In each main terminal of an industrial plug, a screw must clamp a flexible copper core to a brass tail without touching the strands. I need the piece that links screw and core. There are five in a plug, so 200,000 a year.

Measure from the tail's axis; outward is toward the screw.

- Tail: 7.8 mm wide and 3 mm thick, flatted from 7.8 mm round so that its edges are arcs and its faces 7.2 mm wide, free over 14.6 mm between a collar and a cover.
- Core: 6 to 16 mm², lying along the tail's inner side, centred 5.1 mm from the axis. A 6.9 mm gauge must pass.
- Screw: M6 x 10 set screw, bearing on the tail's outer face at 2.5 Nm, friction factor 0.14.
- Chamber: plastic, 11.8 mm wide, from 11.4 mm inward to 12.4 mm outward. Its inner corners have a 4.2 mm radius.

The plug is rewired outdoors, in damp air.

The screw pushes on one side of the tail and the core must be drawn against the other, so a closed frame goes round both. Its window is 8 mm wide and 10.25 mm high: less the tail, that leaves 7.2 mm for the gauge. Tightening slides the frame outward until only 0.5 mm is left, so thin cores are held too.

At 2.5 Nm the screw gives 2.5 / (0.14 x 0.006) = 3,000 N. The 4 mm roof keeps three threads engaged over the whole travel. As a beam of 9.6 mm span, it sees 3,000 x 9.6 / 4 / 21.3 = 340 MPa beside the hole, so the steel is hardened and tempered. The sides are mainly pulled, and 1.6 mm is enough: 3,000 / 45 = 67 MPa.

Outer corners of 4 mm clear the chamber's. The section is constant over 14 mm, so it is pressed and sintered with its window; only the screw hole is drilled and tapped. Zinc plating resists the damp.

The model, in FreeCAD:

```python
"""Terminal frame. A closed, hardened cage for 6 to 16 mm2. At 2.5 Nm its screw clamps the core with 3000 N"""

import math

import FreeCAD as App
import Part
from FreeCAD import Vector

TAIL_T = 3
FRAME_W = 8
FRAME_L = 14
FRAME_OPEN = 7.2
FRAME_WALL, FRAME_FLOOR, FRAME_ROOF, FRAME_CORNER = 1.6, 2.5, 4, 4
FRAME_H = FRAME_OPEN + TAIL_T + 0.05
SCREW_D = 6


def rounded_rectangle(x0, x1, width, r0, r1):
    """Face from x0 to x1, centred on y, with corner radius r0 at x0 and r1 at x1"""
    y = width / 2
    k = 1 - math.sqrt(0.5)
    edges = [
        Part.LineSegment(Vector(x0 + r0, -y, 0), Vector(x1 - r1, -y, 0)),
        Part.Arc(Vector(x1 - r1, -y, 0), Vector(x1 - k * r1, -y + k * r1, 0), Vector(x1, -y + r1, 0)),
        Part.LineSegment(Vector(x1, -y + r1, 0), Vector(x1, y - r1, 0)),
        Part.Arc(Vector(x1, y - r1, 0), Vector(x1 - k * r1, y - k * r1, 0), Vector(x1 - r1, y, 0)),
        Part.LineSegment(Vector(x1 - r1, y, 0), Vector(x0 + r0, y, 0)),
        Part.Arc(Vector(x0 + r0, y, 0), Vector(x0 + k * r0, y - k * r0, 0), Vector(x0, y - r0, 0)),
        Part.LineSegment(Vector(x0, y - r0, 0), Vector(x0, -y + r0, 0)),
        Part.Arc(Vector(x0, -y + r0, 0), Vector(x0 + k * r0, -y + k * r0, 0), Vector(x0 + r0, -y, 0)),
    ]
    return Part.Face(Part.Wire([e.toShape() for e in edges]))


def frame_section():
    """From the inside of the frame's floor"""
    window = rounded_rectangle(0, FRAME_H, FRAME_W, 1.5, 0.5)
    section = rounded_rectangle(-FRAME_FLOOR, FRAME_H + FRAME_ROOF, FRAME_W + 2 * FRAME_WALL, FRAME_CORNER, FRAME_CORNER)
    return section.cut(window).Faces[0]


frame = frame_section().extrude(Vector(0, 0, FRAME_L))
frame.translate(Vector(0, 0, -FRAME_L / 2))
hole = Part.makeCylinder(SCREW_D / 2, FRAME_ROOF + 1, Vector(FRAME_H + FRAME_ROOF, 0, 0), Vector(-1, 0, 0))
frame = frame.cut(hole)

result = frame
Part.show(result)
```
